Please design the housing for the gears that turn a vacuum robot's roller. It sits on the end of the roller's hood. Datum: roller axis on the hood's end face; x toward the motor, z outward.

The hood's wall is 4.15 thick, with a 19.8 bore and pilots for 2.2 screws at (12, ±13.5). A 16 × 5 bearing for the roller's drive lies at z −3 to 2. The gears are: radius 11.7 at x 0, z 2.6 to 7.8; radius 17.2 at x 15.05, z 8.5 to 11.5, on a fixed 2 mm pin; radius 7.7 at x 38.5, up to z 11.8. The motor lies behind z 0 at x 38.5, with a 10 mm boss and M2.5 holes at y ±8. A separate cover will close the outside and hold the pin's outer end.

At the peak the roller gear sees 18 N and the pin 22 N. Hair and dust surround it. 60,000 a year.

The gears need an enclosed room, because hair and grit would soon fill an open train. Loads of about 20 N are small, so ABS is enough and moulds to good size.

The outline wraps the three gears: radius 14.5 at both ends and 20 round the middle wheel. Walls of 1.8 leave about 1 mm or more past the teeth. The case is 12.3 deep, 0.5 beyond the motor's pinion.

A spigot of 19.6 centres the case in the hood. It also holds the bearing, so roller and gears share one reference. The bearing rests on a shoulder with a 13 mm bore.

The two screws into the hood have their heads on the 2 mm floor, below the middle wheel. They go in before that wheel does.

The gear pin is pressed into the floor, where a low boss lengthens its seat to 1.4. That is too short to carry the pin alone, so the cover must hold its other end. Four bosses for the cover stand partly in the walls, at (0, ±15) and (32, ±14), clear of all teeth.

The part in CadQuery (millimetres):

```python
"""Roller gear case."""

import math
import cadquery as cq


def cos(angle):
    return math.cos(math.radians(angle))


def sin(angle):
    return math.sin(math.radians(angle))


def tan(angle):
    return math.tan(math.radians(angle))


def polar(radius, angle, about=(0, 0)):
    return (about[0] + radius * cos(angle), about[1] + radius * sin(angle))


ROUND = 0.6
THIN = 2
GRIP, PIN_GRIP = 0.08, 0.03               # interference of a bearing or bush, and of a pin, in its moulded seat; each is also knurled, or shut in at both ends
LAND = 2.8                                # the straight part of a bearing's seat
SMALL_PILOT, SMALL_CLEAR = 1.75, 2.5      # for 2.2 thread-forming screws
ROLLER_M = 0.7
ROLLER_TEETH = (20, 47, 11, 32)
ROLLER_MID = ROLLER_M * (ROLLER_TEETH[2] + ROLLER_TEETH[3]) / 2
ROLLER_MOTOR = ROLLER_MID + ROLLER_M * (ROLLER_TEETH[0] + ROLLER_TEETH[1]) / 2
ROLLER_CASE_DEPTH = 12.3
ROLLER_CASE_SCREWS, ROLLER_COVER_SCREWS = [(12, 13.5), (12, -13.5)], [(32, 14), (32, -14), (0, 15), (0, -15)]


def turned(points, *corners):
    """A profile (radius, z) revolved about an upright axis at each point."""
    solid = cq.Workplane("XZ").polyline(corners).close().revolve(360, (0, 0), (0, 1)).val()
    return cq.Workplane("XY").pushPoints(points).eachpoint(solid)


def posts(points, d, z0, z1, draft):
    return turned(points, (0, z0), (d / 2, z0), (d / 2 - abs(z1 - z0) * tan(draft), z1), (0, z1))


def holes(points, d, z0, z1, draft=0, lead=0):
    """Holes of diameter d at z0; lead is the chamfer at that mouth."""
    h, way = abs(z1 - z0), math.copysign(1, z1 - z0)
    mouth = [(d / 2 + lead, z0), (d / 2 - lead * tan(draft), z0 + way * lead)] if lead else [(d / 2, z0)]
    return turned(points, (0, z0), *mouth, (d / 2 - h * tan(draft), z1), (0, z1))


def pilots(points, d, z0, z1):
    """Drafted holes for thread-forming screws, which enter at z0."""
    return holes(points, d + 0.05, z0, z1, ROUND, 0.3)


def bearing_seat(points, d, z0, z1):
    """A tapered mouth at z0 leads to a straight land that grips the outer ring against the shoulder at z1."""
    land = z1 + math.copysign(LAND, z0 - z1)
    return turned(points, (0, z0), (d / 2 + 0.2, z0), ((d - GRIP) / 2, land), ((d - GRIP) / 2, z1), (0, z1))


O = [(0, 0)]
MOTOR_SCREWS = [(0, 8), (0, -8)]             # M2.5 at 16, the face of 365, 385 and 390 motors
MOTOR_NOSE = 10.1                            # takes their 10 mm bearing boss


def roller_case_plan(inset):
    """The hull of three circles in a row on the x axis, drawn on the open rim and facing down."""
    end, middle = 14.5 - inset, 20 - inset
    mid, motor = (ROLLER_MID, 0), (ROLLER_MOTOR, 0)
    a = math.degrees(math.acos((end - middle) / ROLLER_MID))
    b = math.degrees(math.acos((middle - end) / (ROLLER_MOTOR - ROLLER_MID)))
    rim = cq.Plane(origin=(0, 0, ROLLER_CASE_DEPTH), xDir=(1, 0, 0), normal=(0, 0, -1))
    return (
        cq.Workplane(rim)
        .moveTo(*polar(end, -b, motor))
        .threePointArc(polar(end, 0, motor), polar(end, b, motor))
        .lineTo(*polar(middle, b, mid))
        .threePointArc(polar(middle, (a + b) / 2, mid), polar(middle, a, mid))
        .lineTo(*polar(end, a))
        .threePointArc((-end, 0), polar(end, -a))
        .lineTo(*polar(middle, -a, mid))
        .threePointArc(polar(middle, -(a + b) / 2, mid), polar(middle, -b, mid))
        .close()
    )


case = roller_case_plan(0).extrude(ROLLER_CASE_DEPTH, taper=ROUND)
case = case.union(posts(ROLLER_COVER_SCREWS, 4.8, ROLLER_CASE_DEPTH, 0, ROUND))
cavity = roller_case_plan(1.8).extrude(ROLLER_CASE_DEPTH - THIN, taper=ROUND).faces("<Z").edges().fillet(0.6)
case = (
    case.cut(cavity)
    .union(posts(ROLLER_COVER_SCREWS, 4.3, ROLLER_CASE_DEPTH, THIN, -ROUND))
    .cut(pilots(ROLLER_COVER_SCREWS, SMALL_PILOT, ROLLER_CASE_DEPTH, THIN))
)

# spigot with the seat of the 688 bearing
case = (
    case.union(posts(O, 19.6, 0, -4.3, ROUND))
    .cut(bearing_seat(O, 16, THIN, -3))
    .cut(holes(O, 13, -3, -4.3, 3))
)

case = (
    case.cut(holes(ROLLER_CASE_SCREWS, SMALL_CLEAR, 0, THIN))
    .union(posts([(ROLLER_MID, 0)], 4.6, THIN, THIN + 0.3, 0))
    .cut(holes([(ROLLER_MID, 0)], 2 - PIN_GRIP, THIN + 0.3, 0.9, lead=0.25))
    .cut(holes([(ROLLER_MOTOR, 0)], MOTOR_NOSE, 0, THIN))
    .cut(holes([(ROLLER_MOTOR + x, y) for x, y in MOTOR_SCREWS], 2.7, 0, THIN))
)

result = case
```
